The working surface of our optical table is a 3.9 mm steel skin with 1,728 through holes, M6 on a 25 mm grid, in 36 rows of 48. Spilled solvent must not pass through them into the honeycomb below. I need a part that closes the holes from underneath, 72 pieces to a table and 21,600 a year.

Measured down from the working surface, the skin's underside is at 3.9 mm and a solid steel plate is at 24.0 mm. The part fills that space and ties the two together. Each hole must stay open to an M6 screw to at least 20 mm.

An instrument may stand on three small feet, so allow 3,500 / 3 = 1,170 N straight down over a single hole. The room is at 10 to 40 °C. Users wipe the surface with alcohol and suck out what collects in the holes.

With 72 pieces for 1,728 holes, each piece closes 24, half a row. One mould therefore serves the whole table, and 21,600 pieces a year suit injection moulding. Glass-filled PBT withstands alcohol and is stiff enough to carry load.

Each cup is 20.1 mm high, so it touches both skin and plate. Its 1.5 mm floor leaves 18.6 mm inside, which with the skin gives a hole 22.5 mm deep. The bore narrows from 9 mm to 8.4 mm, clear of an M6 screw all the way down.

A flange 15 mm wide and 2 mm thick joins the cups and gives the glue a broad face under the skin. The cup floors are glued to the plate.

The wall is 1.5 mm thick. Just above the floor its ring measures 47 mm², so one foot causes 1,170 / 47 = 25 MPa in compression, which this plastic carries. About 1° of draft, inside and out, lets the 24 deep cups leave the mould.

The part in build123d (millimetres):

```python
"""Cup strip. Z = 0 is the underside of the cups, 24.0 below the working surface, and Z points up."""

from math import radians, tan
from build123d import *

SKIN_T = 3.9
GRID = 25
CUP_D, HOLE_DEPTH, CUP_WALL, CUP_DRAFT, CUPS, CUP_FLANGE_W, CUP_FLANGE_T = 12, 22.5, 1.5, 1, 24, 15, 2
CUP_DEPTH = HOLE_DEPTH - SKIN_T
CUP_H = CUP_DEPTH + CUP_WALL
CUT = Mode.SUBTRACT

height = CUP_H - CUP_FLANGE_T
bottom = CUP_D / 2 - tan(radians(CUP_DRAFT)) * height
with BuildPart() as strip:
    with BuildSketch(Plane.XY.offset(height)):
        SlotCenterToCenter((CUPS - 1) * GRID, CUP_FLANGE_W)
    extrude(amount=CUP_FLANGE_T)
    with GridLocations(GRID, 0, CUPS, 1):
        with Locations((0, 0, height / 2)):
            Cone(bottom, CUP_D / 2, height)
        with Locations((0, 0, CUP_H - CUP_DEPTH / 2)):
            Cone(bottom - CUP_WALL, CUP_D / 2 - CUP_WALL, CUP_DEPTH, mode=CUT)

result = strip.part
```
